A single-board computer rides on a prosthetic forearm, and this floor holds it there and anchors the lid over it. In mm from the middle of the floor's underside, the forearm takes 2.9 mm screws at x -31 and 23, y ±9, and has a cable collar 22.4 x 12.4 and 3.5 high at x -12; the computer's underside is at z 8.4, with M2.5 holes at x -39.8 and 18.2, y ±24.5, and solder tails 1.5 long. The lid is 87.4 x 58.4 inside with 1.8 walls, M2.5 screws at z 3.4 (x -23.2 and 27 at -y, x -23.2 and 10 at +y) and notches to close under unused ports: x -19.3 to -3.3 and 6.2 to 14.2 at -y, y -26.3 to -9.3 at +x; one more, y ±7 at -x, is to close under the computer's boot card, which is 11 wide, hangs down to z 7.1 and reaches out to x -45.8. A 3 mm camera lead comes up through the collar and leaves at +x, y 1; expect splashes, 20 a year.

The computer and the lid are light, so the floor is a 2 mm PETG plate, printed flat with everything standing up from it. At 87.2 x 58.2 mm it drops into the lid with 0.1 mm a side.

Four posts, 5.8 mm thick, bring the computer to 8.4 mm and take thread-forming screws. Blocks at the long edges hold inserts for the lid's screws; they stop at 6.6 mm, 0.3 mm below the solder tails.

Tongues on the edges fill the lid's notches under the ports that take no plug and under the boot card, with 0.25 mm of play a side. The lid can thus have notches open at its rim and still end up closed to 0.3 mm below the computer's board. At -x the tongue stops at 4.6 mm, 2.5 mm below the boot card, and a splash can still enter there; it must rise to 6.8 mm, 0.3 mm below the card.

Two openings deal with cables and water. One clears the forearm's collar by 0.3 mm. The other is a slot 4.4 mm wide at the rear edge, where the camera's lead dips before it leaves, so that water on it drips off outside the collar.

The model, in FreeCAD:

```python
"""Case base. Floor of the case with the computer's posts; tongues fill the lid's notches under the ports that take no plug and under the boot card"""

import FreeCAD as App
import Part
from FreeCAD import Vector

Z = Vector(0, 0, 1)
DOWN = Vector(0, 0, -1)
WALL = 2
SMALL_PILOT = 1.75
LARGE_CLEAR = 3.4
SIDE_GAP = 0.3
CASE_X = 110
CASE = (91, 62)
CASE_Z = 72.6
CASE_WALL = 1.8
COMPUTER_X = 109.2
COMPUTER_Z = 81
COMPUTER_HOLES = [(x, y) for x in (-39, 19) for y in (-24.5, 24.5)]
CASE_SCREWS = [(x, y) for x in (-31, 23) for y in (-9, 9)]
LID_SCREWS, LID_SCREW_Z = [(-23.2, -1), (27, -1), (-23.2, 1), (10, 1)], 3.4     # x and side, and their height
TAILS = 1.5                                                                     # solder tails under the computer
ETHERNET, USB_PORTS = (-17.75, 16, 13.5, 21, 2), [(1, 13.2, 15.4, 17.3, 2), (19, 13.2, 15.4, 17.3, 2)]
HDMI = (-10.5, 15, 6.2, 11.5, 1.5)
AUDIO = (11, 7, 6, 15, 2.5)
CARD = (11, 1.3, 2.5)
CASE_WAY, WAY_R, COLLAR = (-12, 0), 5, (1.2, 3.5)                               # the one cable way into the forearm, under the computer; its collar's wall and height
DRIP_SLOT = (24, 4.4)                                                           # where the camera's lead dips into the floor before it leaves the case: from, and width


def block(x0, x1, y0, y1, z0, z1, r=0):
    """A box between these limits; r rounds its upright edges."""
    box = Part.makeBox(x1 - x0, y1 - y0, z1 - z0, Vector(x0, y0, z0))
    if r:
        box = box.makeFillet(r, [e for e in box.Edges if e.BoundBox.ZLength > (z1 - z0) / 2])
    return box


def way_sketch(grow=0):
    """The cable way, in the case's x and y."""
    x, y, r = CASE_WAY[0], CASE_WAY[1], WAY_R + grow
    x0, x1 = x - WAY_R, x + WAY_R
    edges = [
        Part.LineSegment(Vector(x0, y - r, 0), Vector(x1, y - r, 0)).toShape(),
        Part.Arc(Vector(x1, y - r, 0), Vector(x1 + r, y, 0), Vector(x1, y + r, 0)).toShape(),
        Part.LineSegment(Vector(x1, y + r, 0), Vector(x0, y + r, 0)).toShape(),
        Part.Arc(Vector(x0, y + r, 0), Vector(x0 - r, y, 0), Vector(x0, y - r, 0)).toShape(),
    ]
    return Part.Face(Part.Wire(edges))


COMPUTER_U, COMPUTER_W = COMPUTER_X - CASE_X, COMPUTER_Z - CASE_Z
BASE_HALF_WIDTH = CASE[1] / 2 - CASE_WALL - 0.1


def port_notch(port):
    """From and to of the notch in the lid that passes over one of the computer's ports."""
    half = port[1] / 2 + 0.5
    return port[0] - half, port[0] + half


sill, x_half, y_half = COMPUTER_W - 0.3, CASE[0] / 2, CASE[1] / 2
base_half_length = x_half - CASE_WALL - 0.1

floor = block(-base_half_length, base_half_length, -BASE_HALF_WIDTH, BASE_HALF_WIDTH, 0, WALL, 1.6)
solids = []
for x, y in COMPUTER_HOLES:
    solids.append(Part.makeCylinder(2.9, COMPUTER_W, Vector(COMPUTER_U + x, y, 0)))
for x, side in LID_SCREWS:
    y0, y1 = sorted((side * (BASE_HALF_WIDTH - 6.5), side * BASE_HALF_WIDTH))
    solids.append(block(x - 3.6, x + 3.6, y0, y1, 0, COMPUTER_W - TAILS - 0.3))
for u0, u1 in (port_notch(HDMI), port_notch(AUDIO)):
    solids.append(block(COMPUTER_U + u0 + 0.25, COMPUTER_U + u1 - 0.25, -y_half, -y_half + 2.4, 0, sill))
y0, y1 = port_notch(ETHERNET)
solids.append(block(x_half - 2.4, x_half, y0 + 0.25, y1 - 0.25, 0, sill))
solids.append(block(-x_half, -x_half + 2.4, -CARD[0] / 2 - 1.25, CARD[0] / 2 + 1.25, 0, COMPUTER_W - CARD[1] - 2.5))
base = floor.multiFuse(solids).removeSplitter()

slot_y = USB_PORTS[0][0]
cuts = [
    way_sketch(COLLAR[0] + SIDE_GAP).extrude(Vector(0, 0, WALL)),
    block(DRIP_SLOT[0], x_half + 2, slot_y - DRIP_SLOT[1] / 2, slot_y + DRIP_SLOT[1] / 2, 0, WALL, 2),
]
for x, y in CASE_SCREWS:
    cuts.append(Part.makeCylinder(LARGE_CLEAR / 2, WALL, Vector(x, y, 0), Z))
for x, y in COMPUTER_HOLES:
    cuts.append(Part.makeCylinder(SMALL_PILOT / 2, 6, Vector(COMPUTER_U + x, y, COMPUTER_W), DOWN))
for x, side in LID_SCREWS:
    cuts.append(Part.makeCylinder(3.5 / 2, 5.2, Vector(x, side * BASE_HALF_WIDTH, LID_SCREW_Z), Vector(0, -side, 0)))

result = base.cut(cuts).removeSplitter()
Part.show(result)
```
